On each end face of a stepper motor's core, something must insulate and guide the end turns of eight coils: five layers of 1.48 mm wire at 1.5 mm pitch, wound round stems 12 mm wide that run from 41.8 to 51.5 mm radius, 45 degrees apart. The slots between the stems run from 41 to 54 mm radius, with 4 mm mouths, and their 0.5 mm liners stand 2.5 mm out of the core at each end. The core offers 4 mm holes at 56 mm radius at 0, 90 and 180 degrees; on its front face eight 2.5 mm interlock pegs stand 0.3 mm proud at 58 mm radius, midway between the stems; 5 mm tie screws pass at 56 mm radius on the diagonals, a 2 mm pin slides past at 270 degrees, in to 57.9 mm radius, the rotor turns inside a 75 mm bore, the housing's bore is 120 mm, and there is 16 mm of height above the core. At the rear a 1.6 mm ring-shaped circuit board, with 2 mm holes at 55.8 mm radius in line with the core's, has to sit above the turns; the winding reaches 120 °C, and 3,000 are needed a year.

One moulding serves both ends, so 3,000 a year come from one mould. Glass-filled PA6 stays stiff near the hot winding and under the wire's pull.

A 2.5 mm web lies on the core. Each stem gets a saddle 2 mm higher, with rounded edges, so the wire bends gently over it instead of over a sharp corner. Five layers then reach about 12 mm above the core. The fences stand 13.5 mm high, which clears the copper by 1.5 mm and gives the board a level to rest on.

The inner fence keeps the turns off the rotor, and the outer one keeps them off the tie screws; notches 2.6 mm wide let each coil's start out. Three tapered pegs, 3.85 mm at the root, locate the part in the core. Three posts with 1.8 mm tips locate the board. Because there are three and not four, each goes on one way only. Fences have 1 degree of draft, and the saddles are cored from below to avoid thick spots.

The model, in CadQuery:

```python
"""End insulator. z = 0 lies on the core. Fences keep the end turns off the rotor and the tie screws; the rear one's carry the board."""

import math
import cadquery as cq

body_d = 128
lead_in = 0.5
poles = 8
pole_angle = 360 / poles
stem_w = 12
mouth_w = 4
shoe_back, yoke_in = 41, 54  # from the axis, along a slot
stem_start, slot_floor = 41.8, 51.5  # from the axis, along a pole
slot_fillet = 0.8
tie_r = 56
tie_hole = 5.5
tie_angle = 45
peg_d, peg_len, peg_play = 4, 3, 0.15
peg_angles = (0, 90, 180)  # three, so that insulators and board go on one way only
lock_d = 2.5
stator_lock_r = 58
clock_d, clock_len, clock_angle = 2, 6, -90
clock_tip = body_d / 2 - 0.1 - clock_len  # from the axis
clock_w = clock_d + 0.1
liner_t = 0.5
web_t = 2.5  # the liners run through it, which gives the creepage distance
insulator_d = 118
insulator_h = 13.5
fence_t = 1.6
fence_draft = 1
saddle_h = 2
notch_w = 2.6
wire_d = 1.48
board_t = 1.6
post_r = 55.8
post_d = 3.2
post_peg = 1.8


def polar(r, angle):
    return r * math.cos(math.radians(angle)), r * math.sin(math.radians(angle))


def turned(angle, x, y=0):
    """The place (x, y), turned about the axis."""
    return cq.Location((0, 0, 0), (0, 0, 1), angle) * cq.Location((x, y, 0))


def around(body, start=0):
    """A copy of the body for each pole."""
    return [body.rotate((0, 0, 0), (0, 0, 1), start + p * pole_angle) for p in range(poles)]


def slot_corners():
    """One side of a winding slot that lies along x: behind the shoe, at the stem's root, and at the yoke."""
    cos, sin = polar(1, pole_angle / 2)
    return [(shoe_back, (shoe_back * sin - stem_w / 2) / cos),
            (slot_floor * cos + stem_w / 2 * sin, slot_floor * sin - stem_w / 2 * cos),
            (yoke_in, (slot_floor - yoke_in * cos) / sin)]


def both_sides(points):
    return [*points, *[(x, -y) for x, y in reversed(points)]]


stator_locks = [polar(stator_lock_r, (k + 0.5) * pole_angle) for k in range(poles)]
lead_y = stem_w / 2 + liner_t + wire_d / 2
post_places = [polar(post_r, a) for a in peg_angles]


def sixteen_sides(at_pole, at_slot):
    """A closed ring of flats, at these distances from the axis across the poles and across the slots."""
    cos, sin = polar(1, pole_angle / 2)
    half = (at_slot - at_pole * cos) / sin
    r, a = math.hypot(at_pole, half), math.degrees(math.atan2(half, at_pole))
    corners = [polar(r, p * pole_angle + side) for p in range(poles) for side in (-a, a)]
    return [*corners, corners[0]]


window = sixteen_sides(stem_start - fence_t, shoe_back - fence_t)
winding_slot = (
    cq.Workplane("XY")
    .polyline(both_sides(slot_corners())).close()
    .extrude(web_t)
    .edges("|Z").fillet(slot_fillet)
    .union(cq.Workplane("XY").box(shoe_back + 1, mouth_w, web_t, centered=(False, True, False)))
)

insulator = (
    cq.Workplane("XY")
    .circle(insulator_d / 2)
    .polyline(window).close()
    .extrude(web_t)
)
for slot in around(winding_slot, pole_angle / 2):
    insulator = insulator.cut(slot)
notch_d = clock_w + 1
insulator = (
    insulator
    .polarArray(tie_r + tie_hole / 2, tie_angle, 360, 4)
    .slot2D(2 * tie_hole + 0.2, tie_hole + 0.2)
    .cutBlind(web_t)
    .pushPoints(stator_locks)
    .circle(lock_d / 2 + lead_in)
    .cutBlind(web_t)
    .pushPoints([polar(clock_tip + clock_len / 2, clock_angle)])
    .slot2D(clock_len + notch_d, notch_d, clock_angle)
    .cutBlind(web_t)
)

# a round-edged saddle on each stem
saddle = (
    cq.Workplane("YZ")
    .workplane(offset=stem_start - fence_t / 2)
    .center(0, web_t + saddle_h / 2)
    .rect(stem_w, saddle_h)
    .extrude(slot_floor - stem_start + fence_t)
    .edges("|X and >Z").fillet(saddle_h - 0.1)
)
for bridge in around(saddle):
    insulator = insulator.union(bridge)

# a fence on each shoe, and an outer one with a notch for each coil's start
fences = (
    cq.Sketch()
    .polygon(sixteen_sides(slot_floor + fence_t, yoke_in + fence_t))
    .polygon(sixteen_sides(slot_floor, yoke_in), mode="s")
    .polygon(sixteen_sides(stem_start, shoe_back))
    .polygon(window, mode="s")
    .push([turned(p * pole_angle, slot_floor, -lead_y) for p in range(poles)])
    .rect(4 * fence_t, notch_w, mode="s")
    .reset()
    .push([turned((p + 0.5) * pole_angle, shoe_back) for p in range(poles)])
    .rect(4 * fence_t, mouth_w, mode="s")
    .reset()
)
insulator = insulator.union(
    cq.Workplane("XY", origin=(0, 0, web_t))
    .placeSketch(fences)
    .extrude(insulator_h - web_t, taper=fence_draft)
)

# the saddles are cored from below
core = (
    cq.Workplane("XY")
    .placeSketch(cq.Sketch().rect(slot_floor - stem_start - 2, stem_w - 4).vertices().fillet(1).reset())
    .extrude(web_t, taper=10)
    .translate(((stem_start + slot_floor) / 2, 0, 0))
)
for hollow in around(core):
    insulator = insulator.cut(hollow)

for x, y in [polar(tie_r, a) for a in peg_angles]:
    insulator = insulator.union(
        cq.Solid.makeCone(peg_d / 2 - peg_play, (peg_d - peg_play) / 2, peg_len, cq.Vector(x, y, -peg_len))
    )
for x, y in post_places:
    insulator = insulator.union(
        cq.Solid.makeCone(post_d / 2, post_d / 2 - 0.2, insulator_h - web_t, cq.Vector(x, y, web_t))
    ).union(
        cq.Solid.makeCone(post_peg / 2, post_peg / 2 - 0.1, board_t, cq.Vector(x, y, insulator_h))
    )

result = insulator
```
